A toothed rack drives a slide along a welded crossbeam. The beam's web is 15 mm plate, and after welding and straightening it can still be out by 3 mm. This part gives the rack a true seat on it.

Datum: the rack's centreline and mid-length.
- The rack is 2,200 long and 24 wide, with its teeth on the upper side.
- Eleven M6 screws, 200 apart and 3 below the centreline, go through rack and pad into threads in the web.
- The finished seat lies 5.5 in front of the web's nominal face, in one plane with the seats of two guide rails.

The pinion pushes with up to 5 kN along the rack. 100 a year.

Since the web can be 3 mm out, the seat can't be finished before the beam is welded. I make the pad from S235, which welds to the beam, and cut it by laser from 10 mm plate. That leaves 4.5 of stock. Once on the beam, it is milled and ground to 5.5 together with the rail seats, so all three share one plane.

It is one strip of 2,200, so the rack is carried along its whole length and not only at its screws. The strip is 30 wide: level with the rack's edge on the tooth side, and 6 wider on the other.

The eleven holes are 6.6, plain clearance for M6, because the threads are in the web behind. The welded strip hides the web, so the threads can't be made first and found again. After welding, each hole is drilled 5 through pad and web in one setting, opened to 6.6 in the pad only, and the web is tapped M6 through it. The ground face is masked when the beam is painted.

The model, in build123d:

```python
"""Rack pad."""

import math
from typing import NamedTuple
from build123d import *

GASKET = 2
X, Y, Z = Vector(1, 0, 0), Vector(0, 1, 0), Vector(0, 0, 1)
PITCH = {3: 0.5, 4: 0.7, 5: 0.8, 6: 1, 8: 1.25, 10: 1.5, 12: 1.75, 16: 2}
TAP_DRILL = {3: 2.5, 4: 3.3, 5: 4.2, 6: 5, 8: 6.8, 10: 8.5, 12: 10.2, 16: 14}
CLEARANCE = {3: 3.4, 4: 4.5, 5: 5.5, 6: 6.6, 8: 9, 10: 11, 12: 13.5, 16: 18}
COUNTERBORE = {3: 6.5, 4: 8, 5: 10, 6: 11, 8: 15, 10: 18, 12: 20, 16: 30}
HARD_WASHERS = {10: (10.5, 20, 2), 12: (13, 24, 2.5)}  # ISO 7089, 300 HV


class Cut(NamedTuple):
    """Round features of one size. kind: drill, sink (flat bottom), tap, ream, bore, seat (H7) or face."""
    kind: str
    spots: list  # the middle of each mouth
    out: Vector  # the way that the mouths look
    d: float
    depth: float
    free: float = 0  # the diameter that is open before
    lead: float = 0  # lead-in chamfer
    pilot: float = 0  # a tapped hole is drilled so much deeper
    fine: float = 0  # the pitch of a fine thread

    @property
    def pitch(self):
        return self.fine or PITCH[self.d]

    @property
    def tap_drill(self):
        return self.d - self.fine if self.fine else TAP_DRILL[self.d]


class Pocket(NamedTuple):
    """A milled outline. kind: pocket, window, or face where the cutter runs off the edges."""
    kind: str
    plane: Plane
    outline: list
    depth: float

    @property
    def out(self):
        return self.plane.z_dir


class Screws(NamedTuple):
    """A set of socket cap screws: their heads bear on spots and look along out; they clamp grip."""
    size: int
    length: int
    spots: list
    out: Vector
    grip: float

    def under(self, depth):
        return [Vector(p) - self.out * depth for p in self.spots]

    def holes(self, sink=0):
        """The clamped piece's holes, with counterbores if sink is given."""
        sunk = [Cut("sink", self.under(-sink), self.out, COUNTERBORE[self.size], sink)] if sink else []
        return sunk + [Cut("drill", self.under(0), self.out, CLEARANCE[self.size], self.grip + 0.5)]

    def washer_seats(self, sink):
        """The clamped piece's holes, counterbored for a hardened washer under each head."""
        _, outside, thick = HARD_WASHERS[self.size]
        return [Cut("sink", self.under(-sink), self.out, outside + 1, sink + thick), Cut("drill", self.under(thick), self.out, CLEARANCE[self.size], self.grip - thick + 0.5)]

    def taps(self, through=0):
        """The other piece's tapped holes: blind, or through a wall of that thickness."""
        pitch = PITCH[self.size]
        depth = through or math.ceil(self.length - self.grip + 2 * pitch)
        return [Cut("tap", self.under(self.grip), self.out, self.size, depth, pilot=0 if through else math.ceil(2.5 * pitch))]

    def over_gasket(self):
        return self._replace(grip=self.grip + GASKET)

    def moved(self, place):
        return self._replace(spots=[point(place, p) for p in self.spots], out=way(place, self.out))


def point(place, p):
    return (place * Pos(Vector(p))).position


def way(place, v):
    return point(place, v) - place.position


def facing(at, out):
    """A place whose z looks along out."""
    return Plane(Vector(at), x_dir=Y if abs(out.X) > 0.9 else (X - out * out.X), z_dir=out).location


def tangents(circles, grow=0):
    """Round circles (x, y, r; anticlockwise, r < 0 where it is hollow): each arc's start, middle, end and radius."""
    normals = [math.atan2(y1 - y0, x1 - x0) - math.acos((r0 - r1) / math.hypot(x1 - x0, y1 - y0))
               for (x0, y0, r0), (x1, y1, r1) in zip(circles, circles[1:] + circles[:1])]
    arcs = []
    for (x, y, r), a, b in zip(circles, normals[-1:] + normals, normals):
        sweep = (b - a) % math.tau if r > 0 else -((a - b) % math.tau)
        arcs.append((*[(x + (r + grow) * math.cos(t), y + (r + grow) * math.sin(t)) for t in (a, a + sweep / 2, b)], r + grow))
    return arcs


def band(circles, grow=0):
    """The face inside a band that is laid round circles."""
    arcs = tangents(circles, grow)
    edges = [e for arc, after in zip(arcs, arcs[1:] + arcs[:1]) for e in (Edge.make_three_point_arc(*arc[:3]), Edge.make_line(arc[2], after[0]))]
    return Face(Wire(edges))


def oblong(x0, y0, x1, y1, r):
    return [(x1 - r, y0 + r, r), (x1 - r, y1 - r, r), (x0 + r, y1 - r, r), (x0 + r, y0 + r, r)]


def turned(profile, place=Location()):
    """A solid of revolution about z from (radius, z) or (radius, z, corner radius)."""
    face = Face(Wire.make_polygon([(p[0], 0, p[1]) for p in profile]))
    for r, z, corner in (p for p in profile if len(p) == 3):
        face = face.fillet_2d(corner, [face.vertices().sort_by_distance((r, 0, z))[0]])
    return Solid.revolve(face, 360, Axis.Z).moved(place)


def cutters(cuts):
    """The room that machined features take."""
    solids = []
    for c in cuts:
        if isinstance(c, Pocket):
            solids.append(Solid.extrude(c.plane * band(c.outline), c.plane.z_dir * -c.depth))
            continue
        r = c.d / 2
        mouth = [(r + c.lead + 0.2, 0.2), (r, -c.lead)] if c.lead else [(r, 0)]
        floor = [(c.tap_drill / 2, -c.depth), (c.tap_drill / 2, -c.depth - c.pilot)] if c.pilot else []
        tool = turned([(0, mouth[0][1]), *mouth, (r, -c.depth), *floor, (0, -c.depth - c.pilot)])
        solids += [tool.moved(facing(p, c.out)) for p in c.spots]
    return solids


class Plate(NamedTuple):
    """A laser-cut piece: its underside lies on plane; its windows are cut with it, its cuts are drilled."""
    plane: Plane
    outline: list
    thickness: float
    cuts: list = []
    windows: list = []


BEAM_RACK = 2200
RACK_SIZE = 24
RACK_HOLES = 200
PAD = 5.5


def in_a_row(length, pitch):
    count = round(length / pitch)
    return [(k - (count - 1) / 2) * pitch for k in range(count)]


def rack_screws(length, pad=0):
    """The pinion's backlash is set in their holes."""
    return Screws(6, 35 if pad else 30, [(x, -3, RACK_SIZE - 7) for x in in_a_row(length, RACK_HOLES)], Z, RACK_SIZE - 7 + pad)


def guide_pad(length, y0, y1, screws):
    """Its ground face lies on z = 0."""
    return Plate(Plane.XY.offset(-PAD), oblong(-length / 2, y0, length / 2, y1, 2), PAD, [Cut("drill", [(*tuple(p)[:2], 0) for p in screws.spots], Z, CLEARANCE[screws.size], PAD)])


RACK_PAD = guide_pad(BEAM_RACK, -RACK_SIZE / 2 - 6, RACK_SIZE / 2, rack_screws(BEAM_RACK))
plate = RACK_PAD

with BuildPart() as piece:
    extrude(plate.plane * band(plate.outline), plate.thickness, dir=plate.plane.z_dir)
    for window in plate.windows:
        extrude(plate.plane * band(window), plate.thickness, dir=plate.plane.z_dir, mode=Mode.SUBTRACT)
    if plate.cuts:
        add(cutters(plate.cuts), mode=Mode.SUBTRACT)

result = piece.part
```
